Two connectors hang mouth down at the top of a charger's module bay. A module pushed up from below plugs into them, and their carrier takes the force of plugging and unplugging. Datum: the back sheet's inner face, the bay's middle and the connectors' mouths.

- Connector axes: 23.3 mm in front of the back sheet, 73.5 mm left and right of the middle.
- Each body is 84 x 22 mm. Its ears, 112 mm across, have their undersides 6 mm above the mouth, and take M4 screws 100 mm apart in 5.5 mm holes.
- Each connector must float 1 mm every way.
- Screws are driven from above, through an opening in the back sheet that starts 55 mm above the mouths.
- The module ends 5.5 mm below the mouths. Its warm air, up to 68 °C, rises from slots 39 to 81 mm in front of the back sheet.
- 2,000 a year.

The carrier must be stiff but narrow, as the module's air rises just in front of it. I chose a channel of 2 mm sheet, laser-cut, bent and welded to the back sheet along one flange.

It reaches 46.6 mm forward and so covers only about 7 of the slots' 42 mm. It is 270 mm long, 5.5 mm beyond the connectors' ears at each end.

The connectors are let in from above and their ears lie on the floor. When the module is drawn down, the ears pull on solid sheet; only the upward push of plugging goes through the screws. Press-in M4 nuts under the floor mean that one tool from above is enough.

Each opening is 86 x 24 mm, 1 mm more than the body on every side. That alone does not give the float: an M4 screw has only 0.75 mm of play in the ear's 5.5 mm hole, and none once its head clamps the ear. So I ask the connectors' designer to have the holes in their ears drilled out to 6 mm before they go in, which leaves (6 - 4) / 2 = 1 mm round each screw. Each screw gets a 9 mm washer and thread lock, and is turned back a quarter turn from tight, 0.18 mm, so that the ear can slide.

Both flanges point up, away from the module. The rear one is 26 mm high and gives the weld a tall base against tilting; the front one, 14 mm high, stiffens the free edge.

The model, in OpenSCAD:

```openscad
// Socket bridge. The origin lies midway between the connectors' axes, 23.3 mm in front of the back sheet,
// on the floor's underside, 4 mm above the mouths; y points to the back sheet and z up.

$fn = 96;
eps = 0.01;

T = 1.5;  // cabinet sheet; every sheet is bent at an inner radius of its thickness
CLINCH_4 = 5.4;  // shank
CAB_D = 260;
BACK_Y = CAB_D - T;
BAY_PLAY = 0.8;
MODULE_Y = BACK_Y - T - BAY_PLAY;
POWER_BOARD_T = 2;
POWER_POST_L = 8;
PFC_X = -73.5;  // middles of the two connectors
LLC_X = 73.5;
DECK = POWER_POST_L + POWER_BOARD_T;
PLUG_W = 84;
PLUG_H = 22;
PLUG_SCREW = 50;
SOCKET_Y = MODULE_Y - DECK - PLUG_H / 2;
SOCKET_FLOAT = 1;  // the M4 screws leave as much in the ears' holes, drilled out to 6, and do not clamp them
BRIDGE_W = 270;
BRIDGE_T = 2;
FRONT_H = 14;
BACK_H = 26;

SOCKET_SCREWS = [for (x = [PFC_X, LLC_X], s = [-1, 1]) x + s * PLUG_SCREW];

back = BACK_Y - SOCKET_Y;

// A upright rectangle on the x axis with its two lower corners rounded.
module trough(half, h, r) {
    hull() {
        for (s = [-1, 1])
            translate([s * (half - r), r]) circle(r);
        translate([-half, r]) square([2 * half, h - r]);
    }
}

// The section of the bent sheet, in y and z.
module folded() {
    difference() {
        trough(back, BACK_H, 2 * BRIDGE_T);
        translate([0, BRIDGE_T])
            trough(back - BRIDGE_T, BACK_H, BRIDGE_T);
        translate([-back - eps, FRONT_H])
            square([BRIDGE_T + 2 * eps, BACK_H]);
    }
}

module rounded_rectangle(w, h, r) {
    offset(r = r) square([w - 2 * r, h - 2 * r], center = true);
}

difference() {
    rotate([90, 0, 90])
        linear_extrude(BRIDGE_W, center = true) folded();

    translate([0, 0, -eps])
        linear_extrude(BRIDGE_T + 2 * eps) {
            for (x = [PFC_X, LLC_X])
                translate([x, 0])
                    rounded_rectangle(PLUG_W + 2 * SOCKET_FLOAT, PLUG_H + 2 * SOCKET_FLOAT, 1);
            for (x = SOCKET_SCREWS)
                translate([x, 0]) circle(CLINCH_4 / 2);
        }
}
```
